Please design the cover for the cell bay in the back of a 230 mm toy robot, 200,000 a year. x is from the middle, y is height above the floor, z is outward from the cover's seat.

- The bay spans x ±22.6 and y 112.8 to 167.8, with its floor at z -14.8. It holds three upright AA cells, up to 14.5 mm in diameter.
- The shell's rebate is 48.6 mm wide, y 111.1 to 169.5.
- The upper end wall has two notches, 6.8 mm wide, at x ±14. Behind them, from 1.6 to 3.8 mm past the bay, shell ledges face inward at z -1.35.
- At y 107.3 is the hole for a 2.3 mm screw, in a recess 9.2 mm wide. The head is 4.4 x 1.9 mm, with a neck 2.5 mm long below it. A 0.5 mm washer under the cover retains the screw.

The outside continues the robot's backpack styling, up to 8 mm above the seat. A child must not open it without a tool.

The cover has to hook in at the top, close with one screw and keep three cells down. I mould it in ABS, which gives the styled back and the hooks in one piece.

The plate is 48.2 x 58 mm, 0.2 mm inside its rebate all round. It is domed to 4.2 mm above the seat and hollowed to a 1.6 mm wall under the plain dome. A hollow that stopped there, and 2.4 mm inside the bay's ends, would leave the raised backpack 3.1 mm thick, up to 3.8 mm at its studs, and the upper and lower edges as solid bars 3.9 mm wide, about 3.5 and 2.7 mm high; all three would sink on the show side and slow the moulding. So the hollow rises 1.5 mm into the backpack between its dent and the upper cross rib, 1.6 mm clear of dent and flanks, which leaves 1.6 mm there and about 2.3 mm at the studs. It runs from y 112.9 to 167.7, which leaves 1.6 mm at the lower and upper edges. The frame round the dent, about 3 mm wide, and the backpack's upper end over the cross rib, about 2.5 mm wide, have no room for such a core: they stay 3.1 mm thick, and can still sink a little. Two tongues, 6 mm wide and 1.4 mm thick, step down to a top face at z -1.5 and reach 2.9 mm past the bay, so they lie under the ledges with 0.15 mm to spare.

Two cross ribs end 14.7 mm above the bay's floor. They leave the thickest cell 0.2 mm and stop it from climbing out.

A tab 8.6 mm wide carries the screw. Its counterbore leaves a 1 mm floor. With the 0.5 mm washer that uses 1.5 mm of the 2.5 mm neck, so the screw turns freely but stays with the door.

The model, in CadQuery:

```python
"""Battery door. In the result, z is measured from the door's seat on the bay's rim.

The face, with BAY and DOOR, is first drawn from the torso's parting face, 20.4 mm further in, and then moved to the seat.
"""

import math
import cadquery as cq


def both(*points):
    """A whole outline from its right half."""
    return [*points, *((-x, y) for x, y in reversed(points) if x)]


def flipped(points):
    return [(-x, y) for x, y in reversed(points)]


WALL = 1.6
RIB = 1.1
DRAFT = 1.5
PIN_DRAFT = 0.8  # on bosses, ribs and cores
SCREW_CLEAR, SCREW_WELL = 2.6, 4.9
TAB_FLOOR = 1
SKY = 45  # above every shell
CELL_L = 50.3
CELL_PITCH = 15
CONTACT_T = 0.5
SPRING_FITTED = 3.1
DIMPLE_H = 0.6
BAY_L = CELL_L + SPRING_FITTED + 2 * CONTACT_T + DIMPLE_H
BAY_DEEP = 14.8
BAY_WALL = 1.2
BAY_CELLS, BAY_Y, BAY_FLOOR = 3, 112.8, 5.6  # y: its lower end
BAY_TONGUES = (-14, 14)  # x of the door's tongues
TONGUE_W, TONGUE_Z = 6, (-2.9, -1.5)  # below the door's seat
DOOR = ((105, -47, 47, 22.8, 3), (130, -40, 40, 23.7, 3), (152, -36.5, 36.5, 24.6, 3), (176, -42, 42, 23.4, 3))
DOOR_SCREW_Y = 107.3
DOOR_TAB_W = 8.6
DOOR_TAB_T = 2.7
BACKPACK = both((0, 129.5), (7.4, 129.5), (11.6, 157), (9, 163.5), (0, 163.5))
BACKPACK_DENT = both((0, 132.5), (5, 132.5), (8.2, 153.5), (5.5, 155), (4, 151.8), (0, 151.8))
BACKPACK_ROOM = both((2.9, 153.4), (4.7, 157.2), (9.2, 155), (9.5, 156.8), (7.8, 161))  # a wall's thickness clear of dent and flanks, and short of the upper rib
BACKPACK_STUD = both((0, 153.4), (2, 153.4), (3.8, 156.4), (2, 159.4), (0, 159.4))
SIDE_STUD = [(6.2, 156.2), (8.4, 154.4), (10.2, 156.4), (8.8, 158.6)]
BACKPACK_VENTS = (147.6, 149.2)
DOOR_STRAP = [(26, 167), (26, 171), (18, 171), (8, 160), (8, 149.4), (13, 150.6)]
DOOR_LINES = ([(10.5, 143), (15, 141), (17, 131), (22.5, 129)], [(4.6, 112.6), (4.6, 121), (9, 122), (10.5, 127), (17, 126)],
              [(6, 115.4), (9, 117), (22.5, 117.4)])
DOOR_COLLAR_LINE = both((0, 164.8), (6, 165.2), (10, 166.6), (12.4, 168.6))
SPANS = 14  # of the spline across a section
GROWN = {}  # the fine rows that are already worked out


def running(steps):
    """The running total of the steps, from 0."""
    run = [0]
    for step in steps:
        run.append(run[-1] + step)
    return run


def evenly(rows, count):
    """Rows at even steps, on curves that pass through the given ones and never overshoot them."""
    steps = [math.hypot(b[0] - a[0], max(abs(v - u) for u, v in zip(a[1:4], b[1:4]))) for a, b in zip(rows, rows[1:])]
    rates = [[(v - u) / h for u, v in zip(a, b)] for a, b, h in zip(rows, rows[1:], steps)]
    slopes = [rates[0], *([2 * p * q / (p + q) if p * q > 0 else 0 for p, q in zip(a, b)] for a, b in zip(rates, rates[1:])), rates[-1]]
    run, out = running(steps), []
    for i in range(count):
        s = i * run[-1] / (count - 1)
        k = min(sum(r <= s for r in run), len(steps)) - 1
        t, h = (s - run[k]) / steps[k], steps[k]
        out.append(tuple((1 + 2 * t) * (1 - t) ** 2 * a + t * (1 - t) ** 2 * h * p + t * t * (3 - 2 * t) * b + t * t * (t - 1) * h * q
                         for a, b, p, q in zip(rows[k], rows[k + 1], slopes[k], slopes[k + 1])))
    return out


def row_at(rows, y):
    k = min(max(sum(r[0] <= y for r in rows), 1), len(rows) - 1)
    t = min(max((y - rows[k - 1][0]) / (rows[k][0] - rows[k - 1][0]), 0), 1)
    return tuple(a + (b - a) * t for a, b in zip(rows[k - 1], rows[k]))


def grown(rows, by):
    """Fine rows of the body that lies `by` outside the given one (inside, if negative)."""
    if (rows, by) in GROWN:
        return GROWN[rows, by]
    fine, way, out = evenly(rows, 160), math.copysign(1, by), []
    if not by:
        return fine
    low, high = rows[0][0] - by * (0.9 if by > 0 else 1), rows[-1][0] + by * (0.9 if by > 0 else 1)
    for k in range(161):
        y = low + (high - low) * (1 - math.cos(math.pi * k / 160)) / 2
        near = [(row_at(fine, at), abs(by) * math.cos(a)) for a in (math.radians(d) for d in range(-90, 91, 5))
                if rows[0][0] <= (at := y + abs(by) * math.sin(a)) <= rows[-1][0]]
        x0, x1, depth = (sign * way * max(sign * way * r[i] + reach for r, reach in near) for i, sign in ((1, -1), (2, 1), (3, 1)))
        if x1 - x0 > 2 and depth > 1:
            out.append((y, x0, x1, depth, row_at(fine, y)[4]))
    GROWN[rows, by] = out
    return out


def lean(row):
    return min(math.tan(math.radians(DRAFT)) * row[3], 0.2 * (row[2] - row[1]))


def rake(rows, y):
    """How far a section leans toward the middle of its body, per mm of depth: this drafts both ends."""
    return math.tan(math.radians(DRAFT)) * (1 - 2 * (y - rows[0][0]) / (rows[-1][0] - rows[0][0]))


def section(row, tilt, below):
    y, x0, x1, depth, n = row
    fine = []
    for k in range(241):
        c, rise = math.cos(k * math.pi / 240), math.sin(k * math.pi / 240) ** (2 / n) if 0 < k < 240 else 0
        z = (depth + below) * rise - below
        fine.append(((x0 + x1) / 2 + ((x1 - x0) / 2 - lean(row) * rise) * math.copysign(abs(c) ** (2 / n), c), y + tilt * z, z))
    run = running(math.dist(a, b) for a, b in zip(fine, fine[1:]))
    points = [fine[0]]
    for k in range(1, SPANS):
        s = run[-1] * k / SPANS
        i = sum(r <= s for r in run) - 1
        points.append(tuple(a + (b - a) * (s - run[i]) / (run[i + 1] - run[i]) for a, b in zip(fine[i], fine[i + 1])))
    points = [cq.Vector(*p) for p in (*points, fine[-1])]
    side = 1.5 * lean(row) / depth
    ways = [cq.Vector(-side, way * tilt, way).normalized() * (run[-1] / SPANS) for way in (1, -1)]
    arch = cq.Edge.makeSpline(points, tangents=ways, parameters=list(range(SPANS + 1)), scale=False)
    return cq.Wire.assembleEdges([arch, cq.Edge.makeLine(points[-1], points[0])])


def hull(rows, by=0.0, below=0.0):
    """A smooth half body on the parting face, lofted through rows along y, and grown by `by`."""
    loft = cq.Solid.makeLoft([section(r, rake(rows, r[0]), below) for r in evenly(grown(rows, by), 30)])
    *flats, back = sorted(loft.Faces(), key=lambda f: f.Area())
    return cq.Solid.makeSolid(cq.Shell.makeShell([back, *(cq.Face.makeFromWires(flat.outerWire()) for flat in flats)])).fix()


def height(rows, x, y, by=0.0):
    """The hull's surface above a point of the parting face."""
    fine, z = grown(rows, by), 0
    if fine[0][0] <= y <= fine[-1][0]:
        for _ in range(3):
            row = row_at(fine, y - rake(rows, y) * z)
            across = abs(x - (row[1] + row[2]) / 2) / ((row[2] - row[1]) / 2 - lean(row) * z / row[3])
            z = row[3] * max(1 - across ** row[4], 0) ** (1 / row[4])
    return z


def inset(points, by):
    """The outline moved inward."""
    sense = math.copysign(1, sum(a[0] * b[1] - b[0] * a[1] for a, b in zip(points, [*points[1:], points[0]])))
    out = []
    for a, b, c in zip([points[-1], *points], points, [*points[1:], points[0]]):
        u, v = (cq.Vector(b) - cq.Vector(a)).normalized(), (cq.Vector(c) - cq.Vector(b)).normalized()
        shift = cq.Vector(-u.y - v.y, u.x + v.x, 0) * (sense * by / max(1 + u.dot(v), 0.3))
        out.append((b[0] + shift.x, b[1] + shift.y))
    return out


def stroke(path, width):
    """The outline of a line of some width."""
    left, right = [], []
    for a, b, c in zip([path[0], *path], path, [*path[1:], path[-1]]):
        ways = [(cq.Vector(q) - cq.Vector(p)).normalized() for p, q in ((a, b), (b, c)) if p != q]
        u, v = ways[0], ways[-1]
        aside = cq.Vector(-u.y - v.y, u.x + v.x, 0) * (width / 2 / (1 + u.dot(v)))
        left.append((b[0] + aside.x, b[1] + aside.y))
        right.append((b[0] - aside.x, b[1] - aside.y))
    return left + right[::-1]


def soft(poles):
    """The even cubic B-spline that is drawn toward the poles, and meets the first and the last."""
    p, last = [cq.Vector(*q) for q in poles], len(poles) - 3
    points = [p[0]]
    for k in range(1, last):
        low, high = max(k - 2, 0), min(k + 2, last)
        a = p[k] + (p[k + 1] - p[k]) * ((k - low) / (k + 1 - low))
        b = p[k + 1] + (p[k + 2] - p[k + 1]) * (1 / (high - k + 1))
        points.append((a + b) * 0.5)
    points.append(p[-1])
    ways = [(p[1] - p[0]) * 3, (p[-1] - p[-2]) * 3]
    return cq.Edge.makeSpline(points, tangents=ways, parameters=list(range(last + 1)), scale=False)


def ring(outline, by, level, step=1.8):
    """The two halves of a closed curve with softened corners, `by` inside the outline; level is its z, or gives z from x and y."""
    moved, poles, middles = inset(outline, by), [], []
    for k, (a, b) in enumerate(zip(moved, [*moved[1:], moved[0]])):
        count = max(round(math.dist(outline[k], outline[(k + 1) % len(outline)]) / step), 1)
        middles.append((count, len(poles) + count // 2))
        poles += [(a[0] + (b[0] - a[0]) * i / count, a[1] + (b[1] - a[1]) * i / count) for i in range(count)]
    first = max(middles)[1]
    second = max(middles, key=lambda m: min(m[0], 4) * min((m[1] - first) % len(poles), (first - m[1]) % len(poles)))[1]
    poles = [(x, y, level(x, y) if callable(level) else level) for x, y in poles[first:] + poles[:first + 1]]
    cut = (second - first) % (len(poles) - 1)
    return [soft(poles[:cut + 1]), soft(poles[cut:])]


def ruled(*rings):
    """The solid that is ruled from ring to ring."""
    flanks = [cq.Face.makeRuledSurface(p, q) for a, b in zip(rings, rings[1:]) for p, q in zip(a, b)]
    for surface in (flank._geomAdaptor() for flank in flanks):  # the same shape in two cubic spans, which booleans cut much faster
        surface.IncreaseDegree(3, 3)
        surface.InsertVKnot(0.5, 1, 1e-9)
    ends = [cq.Face.makeFromWires(cq.Wire.assembleEdges(r)) for r in (rings[0], rings[-1])]
    return cq.Solid.makeSolid(cq.Shell.makeShell([*flanks, *ends])).fix()


def slab(outline, z0, z1, draft=PIN_DRAFT):
    """A drafted prism with sharp corners: the outline at z0, narrower at z1."""
    ends = ((outline, z0), (inset(outline, abs(z1 - z0) * math.tan(math.radians(draft))), z1))
    return cq.Solid.makeLoft([cq.Wire.makePolygon([cq.Vector(x, y, z) for x, y in points], close=True) for points, z in ends], True)


def oblong(x0, x1, y0, y1):
    return [(x0, y0), (x1, y0), (x1, y1), (x0, y1)]


def pair(outline):
    """An outline and its mirror image."""
    return outline, flipped(outline)


def rib(x0, x1, y0, y1, z=0.0):
    """A rib that hangs from the inside of a shell down to z."""
    return slab(oblong(x0, x1, y0, y1), z, SKY, -PIN_DRAFT)


def die(rows, outline, low, high, wide, narrow):
    """A prism whose flank slants from `wide` outside the outline, `low` above the hull, to `narrow` inside it, `high` above the hull."""
    return ruled(ring(outline, -wide, -3), ring(outline, -wide, lambda x, y: height(rows, x, y, low) - 0.6),
                 ring(outline, narrow, lambda x, y: height(rows, x, y, high) + 0.3), ring(outline, narrow, SKY))


def group(solids):
    """Several solids on one workplane."""
    return cq.Workplane("XY").newObject(list(solids))


def plates(rows, lift, *outlines, bevel=0.6):
    """Armour plates with bevelled edges that stand `lift` proud of a hull."""
    skin = hull(rows, lift)
    return group(s for o in outlines for s in die(rows, o, -0.6, lift + 0.6, 0.6 * bevel, (lift + 0.6) * bevel).intersect(skin).Solids())


def lines(rows, *paths, depth=0.3):
    """Tools for engraved panel lines."""
    floor = hull(rows, -depth, 0.3)
    return group(s for p in paths for s in die(rows, stroke(p, 0.5), -depth - 0.6, 0.6, -0.1, -0.25).cut(floor).Solids())


# half the bay's width, its upper end, and the height of its rim
wide, top, rim = BAY_CELLS * CELL_PITCH / 2 + 0.1, BAY_Y + BAY_L, BAY_FLOOR + BAY_DEEP
edge = BAY_WALL + 0.3
outline, crown = oblong(-wide - edge, wide + edge, BAY_Y - edge, top + edge), max(row[3] for row in DOOR)
inner = hull(DOOR, -WALL / 2)

face = (
    cq.Workplane(obj=hull(DOOR))
    .cut(lines(DOOR, DOOR_COLLAR_LINE, *DOOR_LINES, *map(flipped, DOOR_LINES)))
    .union(plates(DOOR, 0.6, *pair(DOOR_STRAP)))
    .union(plates(DOOR, 1.5, BACKPACK))
    .cut(group(die(DOOR, BACKPACK_DENT, -0.3, 2.1, -0.5, -0.5).cut(hull(DOOR, 0.3, 0.3)).Solids()))
    .union(group(slab(stud, crown - 0.8, crown + 2.1, 8) for stud in (BACKPACK_STUD, *pair(SIDE_STUD))))
    .union(group(slab(oblong(-4.6, 4.6, y - 0.4, y + 0.4), crown - 0.6, crown + 0.8, 5) for y in BACKPACK_VENTS))
    .intersect(group([slab(outline, rim, SKY)]))
    .cut(group(hull(DOOR, -WALL, 0.5).intersect(slab(oblong(-wide, wide, BAY_Y + 0.1, top - 0.1), rim - 1, SKY)).Solids()))
    # the hollow rises into the backpack, against sinks
    .cut(group(hull(DOOR, 1.5 - WALL, 0.5).intersect(slab(BACKPACK_ROOM, rim - 1, SKY)).Solids()))
    # these hold cells of up to 14.5 down
    .union(group(s for y in (BAY_Y + 12, top - 6)
                 for s in rib(1.6 - wide, wide - 1.6, y - RIB / 2, y + RIB / 2, rim - 0.1).intersect(inner).Solids()))
)

# a tab with a round end about the screw
half, r = DOOR_TAB_W / 2, DOOR_TAB_W / 2 - 0.01
tab = (
    cq.Workplane("XY")
    .moveTo(-half, BAY_Y - 0.5)
    .lineTo(-half, DOOR_SCREW_Y)
    .lineTo(-r, DOOR_SCREW_Y)
    .threePointArc((0, DOOR_SCREW_Y - r), (r, DOOR_SCREW_Y))
    .lineTo(half, DOOR_SCREW_Y)
    .lineTo(half, BAY_Y - 0.5)
    .close()
    .extrude(DOOR_TAB_T)
)
door = face.translate((0, 0, -rim)).union(tab)

# the door's two cranked tongues, with z from the door's seat
for x in BAY_TONGUES:
    door = door.union(
        cq.Workplane("YZ", origin=(x - TONGUE_W / 2, 0, 0))
        .polyline([(top + 0.35, TONGUE_Z[0]), (top + 2.9, TONGUE_Z[0]), (top + 2.9, TONGUE_Z[1]),
                   (top + edge, TONGUE_Z[1]), (top + edge, 0.5), (top + 0.35, 0.5)])
        .close()
        .extrude(TONGUE_W)
    )

door = (
    door.copyWorkplane(cq.Workplane("XY", origin=(0, 0, DOOR_TAB_T)))
    .pushPoints([(0, DOOR_SCREW_Y)])
    .cboreHole(SCREW_CLEAR, SCREW_WELL, DOOR_TAB_T - TAB_FLOOR, DOOR_TAB_T + 1)
)

result = door
```
